- Two of these close round two 18 mm tubes that meet at a right angle in a drone's landing gear. There are ten such joints: legs to braces, legs to skids, and brace to brace.
- Datum: where the tubes' axes cross. One tube runs through along x; the other comes in along y and ends 9.2 mm from the datum.
- The tubes have 3.2 mm cross holes, square to both axes, at y = 0, 20 and 35.
- Worst pull along the branch: about 250 N, in a hard landing.
- A dealer must be able to take a joint apart with a hex key alone and fit a new tube.
- Fertiliser, mud and rinsing.
- 6,000 halves a year.

Six thousand a year from one shape pays for an injection mould, so I make the halves identical: turned over, the piece is its own partner. Glass-filled nylon gives the stiffness and doesn't corrode against aluminium.

Each half is a wall of about 3 mm round the tubes, 34 mm along the run and 44 mm along the branch. It stops 0.4 mm short of the middle, so the bolts pull both halves onto the tubes before they touch each other. Half-round shapes draw straight out of the mould, and the ends lean for draft.

Three M3 bolts pass through bosses and tubes. Two share the branch's pull, 125 N each, which presses on the bosses at about 6 MPa. Every boss ends in a hexagonal pocket, 5.7 mm across flats and 2 mm deep. It takes either a bolt's head or a nut, and holds the nut, so one key is enough.

CAD program (FreeCAD, mm):

```python
"""Tee half."""

import math

import FreeCAD as App
import Part
from FreeCAD import Vector

M3_CLEAR = 3.4
GEAR_D = 18
TEE_D = 24
TEE_RUN = 34
TEE_BRANCH = 44
TEE_GAP = 0.4
TEE_BOLTS = (0, 20, 35)
TEE_BOSS = 12.5
NUT_POCKET = (5.7, 2)  # across flats and deep

ORIGIN = Vector(0, 0, 0)
X_AXIS = Vector(1, 0, 0)
Z_AXIS = Vector(0, 0, 1)


def turned(profile):
    """The solid of a closed profile of (diameter, place along x)."""
    # drawn below the axis, to keep the seam out of the upper half
    points = [Vector(s, 0, -d / 2) for d, s in profile]
    face = Part.Face(Part.makePolygon(points + points[:1]))
    return face.revolve(ORIGIN, X_AXIS, 360)


def nut_pocket(y):
    radius = NUT_POCKET[0] / 2 / math.cos(math.pi / 6)
    points = [
        Vector(radius * math.cos(i * math.pi / 3), y + radius * math.sin(i * math.pi / 3), TEE_BOSS)
        for i in range(6)
    ]
    face = Part.Face(Part.makePolygon(points + points[:1]))
    return face.extrude(Vector(0, 0, NUT_POCKET[1]))


def tee_outside():
    """Run along x, branch along y; the ends lean in, for draft."""
    run = turned([(0, -TEE_RUN / 2 - 1), (TEE_D, -TEE_RUN / 2), (TEE_D, TEE_RUN / 2), (0, TEE_RUN / 2 + 1)])
    branch = turned([(0, 0), (TEE_D - 0.6, 0), (TEE_D - 0.6, TEE_BRANCH), (0, TEE_BRANCH + 1)])
    branch.rotate(ORIGIN, Z_AXIS, 90)
    tee = run.fuse(branch)
    for y in TEE_BOLTS:
        boss = Part.makeCone(5, 4.7, TEE_BOSS + NUT_POCKET[1] - GEAR_D / 2, Vector(0, y, GEAR_D / 2))
        tee = tee.fuse(boss)
    for y in TEE_BOLTS:
        tee = tee.cut(nut_pocket(y))
    return tee


def tee_room():
    """The bolt holes, then the bores of the run and the branch."""
    room = [Part.makeCylinder(M3_CLEAR / 2, TEE_BOSS + 1, Vector(0, y, 0)) for y in TEE_BOLTS]
    room.append(turned([(0, -TEE_RUN), (GEAR_D, -TEE_RUN), (GEAR_D, TEE_RUN), (0, TEE_RUN)]))
    branch = turned([(0, 0), (GEAR_D, 0), (GEAR_D, TEE_BRANCH + 10), (0, TEE_BRANCH + 10)])
    branch.rotate(ORIGIN, Z_AXIS, 90)
    room.append(branch)
    return room


upper = Part.makeBox(4 * TEE_RUN, 4 * TEE_BRANCH, 2 * TEE_D, Vector(-2 * TEE_RUN, -2 * TEE_BRANCH, TEE_GAP))
half = tee_outside().common(upper)
for space in tee_room():
    half = half.cut(space)

result = half.removeSplitter()
Part.show(result)
```
